We need a lid for the gear room of a valve drive that also steadies the handwheel. Datum: the output axis, at the gasket's upper face.

The room's opening is an oblong of 55 mm radius about x = 0 and x = 34; the rim's outer radius is 68. Six M6 threads lie in the rim at 61 mm radius: at 105°, 180° and 255° about x = 0, and at −75°, 0° and 75° about x = 34. Two 6 mm dowels stand at x 17, y ±61.

The handwheel's steel sleeve, 71.92 mm, turns in your part. It has an O-ring 7.5 mm above the datum, and a 79 mm collar just below the datum that must not pass. One hand may pull sideways with 370 N, 130 mm up. The wheel's hub, 104 across, turns 26.5 mm above the datum.

Oil is filled from above through an M14 plug with an 18 mm sealing ring. Rain falls on it all. 300 a year.

A lid alone could be a flat plate, but the sleeve needs length to run in. So I cast a 14 mm plate with a neck, 24 mm high in all, which stays 2.5 mm under the turning hub. The neck is about 97 outside, a wall of 12 mm round the 72 mm bore.

Cast iron serves as the bearing itself. A 370 N pull tilts the sleeve, which puts 6 × 370 × 118 / (72 × 24²) = 6.3 MPa on the bore's ends. At hand speed that needs no bush. The bore has a lead-in at the foot and holds the sleeve's O-ring. The plate round it keeps the 79 mm collar down.

The bore must line up with the output axis, so the two dowels locate the cover in close 6.05 mm holes, while the screws have 6.6 mm. The outline follows the rim. The oil hole sits at x = 72, over the opening and clear of the hub, with a 22 mm spot face for the sealing ring. Screw seats are spot faced too, as the top is left as cast.

The model, in CadQuery:

```python
"""Top cover."""

from math import cos, radians, sin
import cadquery as cq

DRAFT = 1.5
CASE_R = 68
ROOM_R = 55
CASE_RUN = 34
CLUTCH_D = 72
TOP_COVER_T = 12
TOP_COVER_H = 24
OIL_X = 72


def polar(r, angle):
    return r * cos(radians(angle)), r * sin(radians(angle))


RIM_R = (CASE_R + ROOM_R) / 2 - 0.5
TOP_SCREWS = [polar(RIM_R, a) for a in (105, 180, 255)] + [(CASE_RUN + x, y) for x, y in (polar(RIM_R, a) for a in (-75, 0, 75))]
TOP_DOWELS = [(CASE_RUN / 2, s * RIM_R) for s in (-1, 1)]

plate = (
    cq.Workplane("XY")
    .pushPoints([(CASE_RUN / 2, 0)])
    .slot2D(CASE_RUN + 2 * CASE_R, 2 * CASE_R)
    .extrude(TOP_COVER_T + 2, taper=DRAFT)
    .faces(">Z")
    .edges()
    .fillet(2)
)

boss_section = (
    cq.Sketch()
    .polygon([
        (0, TOP_COVER_T + 1),
        (110 / 2, TOP_COVER_T + 1),
        (98 / 2, TOP_COVER_T + 3),
        (96 / 2, TOP_COVER_H),
        (0, TOP_COVER_H),
        (0, TOP_COVER_T + 1),
    ])
    .vertices(cq.selectors.NearestToPointSelector((98 / 2, TOP_COVER_T + 3, 0)))
    .fillet(4)
    .reset()
)
boss = cq.Workplane("XZ").placeSketch(boss_section).revolve(360, (0, 0, 0), (0, 1, 0))

clutch_bore = (
    cq.Workplane("XZ")
    .polyline([
        (0, 0),
        (CLUTCH_D / 2 + 1, 0),
        (CLUTCH_D / 2, 1),
        (CLUTCH_D / 2, TOP_COVER_H),
        (0, TOP_COVER_H),
    ])
    .close()
    .revolve(360, (0, 0, 0), (0, 1, 0))
)

result = (
    plate.union(boss)
    .cut(clutch_bore)
    .copyWorkplane(cq.Workplane("XY", origin=(0, 0, TOP_COVER_T + 2)))
    .pushPoints(TOP_SCREWS)
    .cboreHole(6.6, 12, 2)
    .pushPoints(TOP_DOWELS)
    .hole(6.05)
    .pushPoints([(OIL_X, 0)])
    .cboreHole(14, 22, 2)
)
```
